- Inner segment of a swimming robot's right front limb. It swings 90° about a vertical root axis and carries the wrist. Flooded; five a year.
- Origin on the root axis at mid-height: x along the limb, y forward, z up.
- Root: Ø6 mm bearing sleeves, held by M4 screws, seat at z = ±37.7 mm.
- A 1.2 mm rope at z = 35 mm turns it at 9.6 mm radius, 312 N at stall. One end has a 5 mm barrel. The other has a 3 mm ball, which hooks into a 6 mm square, 18 mm long anchor, tightened from below.
- Wrist shaft: Ø6 × 73 mm, along y at x = 58. An upright 2 × 24 mm pin, 3.3 mm off its axis, holds it by a groove 3.5 mm from its leading end. The wrist parts between its supports take 62 mm, centred on y = 16; the gear is Ø51.5 mm.
- It houses two servos, 40 × 20 × 36.5 mm, 54.4 mm over the ears. Their 15 mm horns drive 15 mm wrist cranks by rods at y = 3 and 29 mm, ±60°. At stall a rod carries 200 N in mid swing and 400 N at its ends.
- The hand's cable crosses it.

Two servos, a rope drum and a fork in one hollow body, five times a year: that is sintered PA12, with its bores reamed afterwards.

The servos stand side by side at x = 14 and −15 mm, their long sides upright. Ears of 54.4 mm in a room of 56.8 mm set the height at 64 mm, with 3.6 mm of wall beyond. Each case lies 7.7 mm behind its rod's plane, the depth of horn and half a ball link, so the rods run straight.

Lugs beside each horn stop it at 61°, before a ball link can jam. A window in the wall between the servos clears the bend servo's link.

The drum is part of the body. A lug holds the rope's barrel. A saddle of 10 mm radius leads the other end down to a square shaft, which keeps the anchor from turning while it is tightened.

The fork's prongs are 7 mm thick. The 73 mm shaft, flush with the leading one, reaches 4 mm into the other: 400/(6 × 4) = 17 MPa there at stall. Two curved tunnels take cable ties for the hand's lead.

CAD program (CadQuery, mm):

```python
"""Right front yoke."""

import math
import cadquery as cq

TIE_T = 1
BUSH_BORE = 6
BUSH_FLANGE_D = 12
ROOT_INSERT_D = 5
ROOT_INSERT_L = 8
SERVO_L = 40
SERVO_W = 20
SERVO_AXIS = 10
EAR_TOP = 9.8
EAR_PITCH = 49.5
EAR_ACROSS = 10
SERVO_PLAY, EAR_ROOM, EAR_PILOT, EAR_PILOT_DEPTH, SERVO_WALL = 0.3, 28.4, 2.7, 7.8, 2.5
HORN_FOOT = 2.2
HORN_T = 3
HORN_W = 6.2
DRUM_D = 21
DRUM_ROOT = 18
DRUM_GROOVE = 1.6
CORD_D = 1.2
CORD_Z = 35
CORD_R = (DRUM_ROOT + CORD_D) / 2
NIPPLE_D, NIPPLE_L, NIPPLE_PLAY, NIPPLE_LUG, NIPPLE_ANGLE, FRONT_TIE_ANGLE = 5, 5, 0.2, 9, 42, 45  # a barrel on one end lies in a lug of the yoke's drum
FRONT_DIVE = 22
DIVE_R = 10
DIVE_BORE = 3.6
SADDLE = (-3.4, 9)
FRONT_POST = ((-3, 2), (11, 17))
ANCHOR_W = 6
ANCHOR_PLAY = 0.2
ANCHOR_WALL = 2
ANCHOR_TOP = -11
WASHER_D = 9
YOKE_H, YOKE_WALL, COLLAR_Z = 32, 3, 37.7
FORK_HALF, PRONG_HALF, GEAR_ROOM = 31, 38, 27
FRONT_WRIST, FRONT_BRIDGE, FRONT_OFFSET, FRONT_SERVO_X = 58, (45, 26, 52), 16, (14, -15)
FRONT_YOKE = [(-38, -2, 34, 26, 8, 12), (-33, -14, 39, 30.5, 8, 15), (-22, -22, 42, 32, 5, 17), (-6, -29, 45, 32, 3, 20), (10, -35, 49, 32, 3, 22),
              (25, -36, 52, 32, 3, 22), (36, -29, 54, 31.5, 3, 18), (46, -24, 54, 30, 3, 10), (58, -22, 54, 23, 3, 4), (69, -22, 54, 13, 3, 3),
              (77, -21.5, 53.5, 4, 2, 2)]
YOKE_VENT, EDGE_VENT, YOKE_VENT_D = (28, -7), (37, -23), 2
SOCKET_HOLE = 12  # ways to the nuts on the horns, in a front yoke's leading wall
STOP_REACH, STOP_SWING, STOP_GAP = 16.5, 61, 5  # lugs beside each horn stop it before its ball link can jam; they end blunt at a gap on the yoke's middle plane
HORN_LUG = HORN_FOOT + HORN_T - 0.3  # the lugs' height over the servo's case, just under the horn's
LINK_ROOM, LINK_WINDOW, HORN_WINDOW = 15, 23, 8.5  # ahead of a servo its ball link sweeps; there a window opens the wall between a front yoke's two servos
TEETH = 28
CRANK_R, CRANK_LEAN = 15, 360 / TEETH
ROD_Y = 13
BALL_W = 5
EYE_D = 8.4
SERVO_Y = ROD_Y + BALL_W / 2 + HORN_T + HORN_FOOT  # top of a wrist servo's case, from the limb's middle
SHAFT_D = BUSH_BORE
SHAFT_PIN = 3.5
PIN_ASIDE = 3.3
SPACER_D = 12
CRADLE_D, CRADLE_T = 18, 2.4
PIN_D = 2
PIN_L = 24
LEAD_IN = 0.4
LEAD_TIE_W = 2.5
LEAD_TIE_D = 5
TUNNEL_SUNK, TUNNEL_PLAY, TUNNEL_WALL = 1, 0.5, 2  # a curved tunnel leads the tie round a printed bar, whose axis lies under the face
TUNNEL_D, TUNNEL_W = LEAD_TIE_D + 2 * (TIE_T + TUNNEL_PLAY), LEAD_TIE_W + TUNNEL_PLAY
FLOOR_TIE = ((36, -8, -31.5), (0, 0, -1), (0, 1, 0))  # under a front yoke, where the root's slack ends
PRONG_TIE = ((FRONT_WRIST - 9, FRONT_OFFSET + PRONG_HALF, 0), (0, 1, 0), (1, 0, 0))  # on its leading prong, just behind the bend axis


def facing(origin, z, x=(1, 0, 0)):
    return cq.Plane(cq.Vector(origin), cq.Vector(x), cq.Vector(z))


def revolved(outline):
    """A solid of revolution about Z, through points (radius, z)."""
    return cq.Workplane("XZ").polyline(outline).close().revolve(360, (0, 0, 0), (0, 1, 0))


def make_ring(bore, outside, z0, z1):
    return revolved([(bore / 2, z0), (outside / 2, z0), (outside / 2, z1), (bore / 2, z1)])


def block(xs, ys, zs):
    middle = (sum(xs) / 2, sum(ys) / 2, sum(zs) / 2)
    return cq.Workplane("XY", origin=middle).box(abs(xs[1] - xs[0]), abs(ys[1] - ys[0]), abs(zs[1] - zs[0]))


def boss(d, start, end):
    along = cq.Vector(end) - cq.Vector(start)
    return cq.Workplane(facing(start, along)).circle(d / 2).extrude(along.Length)


def seat(d, mouth, floor):
    """A bore with a lead-in chamfer at its mouth."""
    along = cq.Vector(floor) - cq.Vector(mouth)
    outline = [(0, 0), (d / 2 + LEAD_IN, 0), (d / 2, LEAD_IN), (d / 2, along.Length), (0, along.Length)]
    return revolved(outline).val().moved(facing(mouth, along).location)


def tie_place(tie):
    """The middle of a tie's bar: x points out of the face, z along the lead."""
    at, out, along = tie
    return facing(cq.Vector(at) - cq.Vector(out) * TUNNEL_SUNK, along, out).location


def tie_tunnel(tie):
    """A tie is threaded through it from outside."""
    return make_ring(LEAD_TIE_D, TUNNEL_D, -TUNNEL_W / 2, TUNNEL_W / 2).val().moved(tie_place(tie))


def tie_pad(tie):
    """A thin wall is thickened behind a tie's tunnel."""
    across, along = TUNNEL_D / 2 + TUNNEL_WALL, TUNNEL_W / 2 + TUNNEL_WALL
    return block((-across, 0), (-across, across), (-along, along)).val().moved(tie_place(tie))


def between(rows, count):
    """Rows at even steps, on smooth curves through the given ones that never overshoot."""
    steps = [math.hypot(b[0] - a[0], max(abs(v - u) for u, v in zip(a[1:4], b[1:4]))) for a, b in zip(rows, rows[1:])]
    rates = [[(v - u) / h for u, v in zip(a, b)] for a, b, h in zip(rows, rows[1:], steps)]
    slopes = [rates[0], *([2 * p * q / (p + q) if p * q > 0 else 0 for p, q in zip(a, b)] for a, b in zip(rates, rates[1:])), rates[-1]]
    out = []
    for i in range(count):
        s, k = i * sum(steps) / (count - 1), 0
        while k < len(steps) - 1 and s > steps[k]:
            s, k = s - steps[k], k + 1
        t, h = s / steps[k], steps[k]
        out.append([(1 + 2 * t) * (1 - t) ** 2 * a + t * (1 - t) ** 2 * h * p + t * t * (3 - 2 * t) * b + t * t * (t - 1) * h * q
                    for a, b, p, q in zip(rows[k], rows[k + 1], slopes[k], slopes[k + 1])])
    return out


def section(x, y0, y1, h, r0, r1):
    """A rounded outline across X: y0 to y1 wide, h above and below the middle."""
    arcs = []
    for y, z, r, start in [(y1, h, r1, 0), (y0, h, r0, 90), (y0, -h, r0, 180), (y1, -h, r1, 270)]:
        mid = math.radians(start + 45)
        cy, cz = y - math.copysign(r, math.cos(mid)), z - math.copysign(r, math.sin(mid))
        arcs.append([(cy + r * math.cos(math.radians(start + a)), cz + r * math.sin(math.radians(start + a))) for a in (0, 45, 90)])
    outline = cq.Workplane("YZ", origin=(x, 0, 0)).moveTo(*arcs[0][0])
    for arc, following in zip(arcs, arcs[1:] + arcs[:1]):
        outline = outline.threePointArc(arc[1], arc[2]).lineTo(*following[0])
    return outline.close().val()


def lofted(rows, count):
    return cq.Workplane(obj=cq.Solid.makeLoft([section(*row) for row in between(rows, count)]))


EAR_HOLES = [(x, y) for x in (-EAR_PITCH / 2, EAR_PITCH / 2) for y in (-EAR_ACROSS / 2, EAR_ACROSS / 2)]


def square_twist(wrist, servo_x):
    """The twist at which the lower crank stands square to its rod."""
    return round(CRANK_LEAN - math.degrees(math.atan2(SERVO_AXIS, wrist - servo_x)))


def horn_middle(wrist, x, z):
    """The way that a horn points in the middle of its swing, for a servo at x whose output lies at height z."""
    lean = math.radians(CRANK_LEAN - (z > 0) * square_twist(wrist, x))
    return cq.Vector(-math.sin(lean), 0, -math.copysign(math.cos(lean), z))


def horn_sweep(at, depth):
    """The room that a horn swings in; at: its output, with x along the middle of its swing."""
    swing = math.radians(STOP_SWING)
    ends = [(2 * CRANK_R * math.cos(a), 2 * CRANK_R * math.sin(a)) for a in (-swing, 0, swing)]
    fan = cq.Workplane(at).polyline([(0, 0), *ends]).close().extrude(depth)
    for angle in (-STOP_SWING, STOP_SWING):
        fan = fan.union(cq.Workplane(at).transformed(rotate=(0, 0, angle)).center(CRANK_R, 0).rect(2 * CRANK_R, HORN_W).extrude(depth))
    return fan.intersect(cq.Workplane(at).circle(CRANK_R + HORN_W / 2 + 0.5).extrude(depth))


def dive(angle):
    """The saddle's centre, under the place where the cord leaves the yoke's drum: x runs along the cord."""
    a = math.radians(angle)
    return facing((CORD_R * math.cos(a), CORD_R * math.sin(a), CORD_Z - DIVE_R), (0, 0, 1), (-math.sin(a), math.cos(a), 0)).location


def anchor_at(angle):
    return (dive(angle) * cq.Location(cq.Vector(DIVE_R, 0, 0))).toTuple()[0][:2]


def over_saddle(d, drop):
    """A round section that lies on the saddle from its top, and then hangs down."""
    r = DIVE_R + (d - CORD_D) / 2
    path = cq.Workplane("XZ").moveTo(0, r).threePointArc((r * math.sqrt(0.5), r * math.sqrt(0.5)), (r, 0)).lineTo(r, -drop)
    return cq.Workplane("YZ", origin=(0, 0, r)).circle(d / 2).sweep(path)


def cord_ways(part, tie, leaves, post):
    """A lug for the cord's nipple. A saddle for its other end, whose channel passes the ball and lets out the yoke's air. A shaft in the floor for the anchor"""
    low, top, anchor = CORD_Z - DRUM_GROOVE / 2, CORD_Z + NIPPLE_L / 2, anchor_at(leaves)
    saddle = boss(2 * (DIVE_R + CORD_D), (0, SADDLE[1], 0), (0, SADDLE[0], 0)).intersect(
        block((-DIVE_R / 4, 2 * DIVE_R), SADDLE, (0, DIVE_R - DRUM_GROOVE / 2)))
    part = part.union(saddle.val().moved(dive(leaves)))
    part = part.union(block(*post, (1 - YOKE_H, YOKE_H - 1)))

    lug = boss(NIPPLE_LUG, (CORD_R, 0, YOKE_H - 1), (CORD_R, 0, top))
    lug = lug.cut(boss(NIPPLE_D + NIPPLE_PLAY, (CORD_R, 0, top - NIPPLE_L), (CORD_R, 0, top)))
    nipple = boss(NIPPLE_D + NIPPLE_PLAY, (CORD_R, 0, top - NIPPLE_L), (CORD_R, 0, top))
    slot = block((CORD_R, CORD_R + NIPPLE_LUG), (-DRUM_GROOVE / 2, DRUM_GROOVE / 2), (low, top))
    turn = ((0, 0, 0), (0, 0, 1), tie + NIPPLE_ANGLE)
    part = part.union(lug.rotate(*turn)).cut(nipple.rotate(*turn)).cut(slot.rotate(*turn))

    part = part.cut(make_ring(DRUM_ROOT, 2 * (CORD_R + NIPPLE_LUG), low, low + DRUM_GROOVE))
    part = part.cut(over_saddle(DIVE_BORE, 1).val().moved(dive(leaves)))

    inner, outer = ([[c + s * (ANCHOR_W / 2 + ANCHOR_PLAY + wall) for s in (-1, 1)] for c in anchor] for wall in (0, ANCHOR_WALL))
    part = part.union(block(*outer, (1 - YOKE_H, ANCHOR_TOP)))
    part = part.cut(block(*inner, (-COLLAR_Z, ANCHOR_TOP)))
    return part.cut(boss(WASHER_D + 0.6, (*anchor, -COLLAR_Z), (*anchor, -YOKE_H)))


FRONT_SERVOS = [(FRONT_SERVO_X[0], FRONT_OFFSET - SERVO_Y, -1, -SERVO_AXIS), (FRONT_SERVO_X[1], FRONT_OFFSET + 2 * ROD_Y - SERVO_Y, -1, SERVO_AXIS)]
FRONT_CORD = (FRONT_TIE_ANGLE, FRONT_DIVE, FRONT_POST)

rows = FRONT_YOKE
wrist = FRONT_WRIST
middle = FRONT_OFFSET
bridge = FRONT_BRIDGE
servos = FRONT_SERVOS

inside = [(max(x, rows[0][0] + YOKE_WALL), y0 + YOKE_WALL, y1 - YOKE_WALL, h - YOKE_WALL, *(max(r - YOKE_WALL, 2) for r in radii))
          for x, y0, y1, h, *radii in rows if x < bridge[0] + 8]
half = SERVO_W / 2 + SERVO_PLAY
room = lofted(inside, 10).intersect(block((bridge[0] - 100, bridge[0] + 1), (-100, 100), (-YOKE_H, YOKE_H)))
for s in (1, -1):
    room = room.cut(block((bridge[0] - 6, bridge[0] + 2), (middle + s * FORK_HALF, middle + s * 100), (-YOKE_H, YOKE_H)))
for x, top, way, z in servos:
    room = room.cut(block((x - half - SERVO_WALL, x + half + SERVO_WALL), (top + way, top + way * 100), (-YOKE_H, YOKE_H)))

part = lofted(rows, 16).cut(room)
fork = (
    cq.Workplane("XY")
    .polyline([(bridge[0], middle - bridge[1]), (bridge[2], middle - FORK_HALF), (2 * wrist, middle - FORK_HALF), (2 * wrist, middle + FORK_HALF),
               (bridge[2], middle + FORK_HALF), (bridge[0], middle + bridge[1])])
    .close()
    .extrude(COLLAR_Z, both=True)
)
part = part.cut(fork)
part = part.cut(boss(2 * GEAR_ROOM, (wrist, middle - FORK_HALF, 0), (wrist, middle + FORK_HALF, 0)))
part = part.cut(block((bridge[0], wrist), (middle - FORK_HALF, middle + FORK_HALF), (-22, 22)))

for x, top, way, z in servos:
    face = top - way * HORN_LUG
    part = part.cut(boss(2 * CRANK_R + EYE_D + 1, (x, face, z / 2), (x, top - way * LINK_ROOM, z / 2)))  # sweep of the ball link and its nut
    part = part.union(block((x - STOP_REACH, x + STOP_REACH), (top + way * 8, face), (0, 1.7 * z)))
    part = part.cut(horn_sweep(facing((x, top, z), (0, -way, 0), horn_middle(wrist, x, z)), abs(face - top)))
    part = part.cut(block((x - STOP_REACH, x + STOP_REACH), (top, face), (-STOP_GAP / 2, STOP_GAP / 2)))
    nut = cq.Vector(x, top - way * LINK_ROOM, z) + horn_middle(wrist, x, z) * CRANK_R
    part = part.cut(boss(SOCKET_HOLE, nut, nut + cq.Vector(0, 2 * PRONG_HALF, 0)))

# the window between the servos: tall for the bend servo's ball link, and down to the stop lug for its horn
(x, top, way, z), wall = servos[0], servos[1][0] + half
for start, low in ((HORN_LUG, (z - LINK_WINDOW) / 2), (0, -HORN_WINDOW)):
    part = part.cut(block((wall, wall + SERVO_WALL), (top - way * start, top - way * LINK_ROOM), (low, (z + LINK_WINDOW) / 2)))

for x, top, way, z in servos:
    part = part.cut(block((x - half, x + half), (top - way * (HORN_FOOT + HORN_T), top + way * 100), (-SERVO_L / 2 - SERVO_PLAY, SERVO_L / 2 + SERVO_PLAY)))
    part = part.cut(block((x - half, x + half), (top + way * EAR_TOP, top + way * 100), (-EAR_ROOM, EAR_ROOM)))
    for dz, dx in EAR_HOLES:
        part = part.cut(boss(EAR_PILOT, (x + dx, top + way * EAR_TOP, dz), (x + dx, top + way * (EAR_TOP - EAR_PILOT_DEPTH), dz)))

for s in (-1, 1):  # root drum on top, a plain boss below, each with a collar for its bush's flange
    r, low = DRUM_D / 2, CORD_Z - DRUM_GROOVE / 2
    groove = [(r, low), (DRUM_ROOT / 2, low), (DRUM_ROOT / 2, low + DRUM_GROOVE), (r, low + DRUM_GROOVE)] if s > 0 else []
    outline = [(0, YOKE_H - 2), (r, YOKE_H - 2), *groove, (r, COLLAR_Z - 0.6), (BUSH_FLANGE_D / 2, COLLAR_Z - 0.6), (BUSH_FLANGE_D / 2, COLLAR_Z), (0, COLLAR_Z)]
    part = part.union(revolved([(a, s * b) for a, b in outline]))
part = cord_ways(part, *FRONT_CORD)
for s in (-1, 1):
    part = part.cut(boss(ROOT_INSERT_D, (0, 0, s * COLLAR_Z), (0, 0, s * (COLLAR_Z - ROOT_INSERT_L - 2))))

for s in (-1, 1):  # a cradle on each prong holds the side gear or the spacer in line until the shaft is in
    cradle = (
        cq.Workplane(facing((wrist, middle + s * FORK_HALF, 0), (0, -s, 0)))
        .circle(CRADLE_D / 2)
        .circle(SPACER_D / 2 + 0.15)
        .extrude(CRADLE_T)
        .cut(block((wrist, wrist + CRADLE_D), (middle, middle + s * PRONG_HALF), (-CRADLE_D, CRADLE_D)))
    )
    part = part.union(cradle)
    mouth = cq.Vector(wrist, middle + s * (PRONG_HALF + 0.1), 0)
    part = part.cut(seat(SHAFT_D, mouth, (wrist, middle, 0)))
    part = part.cut(boss(SHAFT_D + 2 * LEAD_IN, mouth, mouth + cq.Vector(0, s, 0)))

x, y = wrist - PIN_ASIDE, middle + PRONG_HALF - SHAFT_PIN
part = part.cut(boss(PIN_D, (x, y, -YOKE_H), (x, y, YOKE_H)))
for up in (-1, 1):  # room for the punch
    part = part.cut(boss(PIN_D + 1, (x, y, up * PIN_L / 2), (x, y, up * YOKE_H)))

for vent in (YOKE_VENT, EDGE_VENT):
    part = part.cut(boss(YOKE_VENT_D, (*vent, YOKE_H - 2 * YOKE_WALL), (*vent, YOKE_H + 1)))

part = part.union(tie_pad(FLOOR_TIE)).cut(tie_tunnel(FLOOR_TIE))
part = part.cut(tie_tunnel(PRONG_TIE))

result = part
```
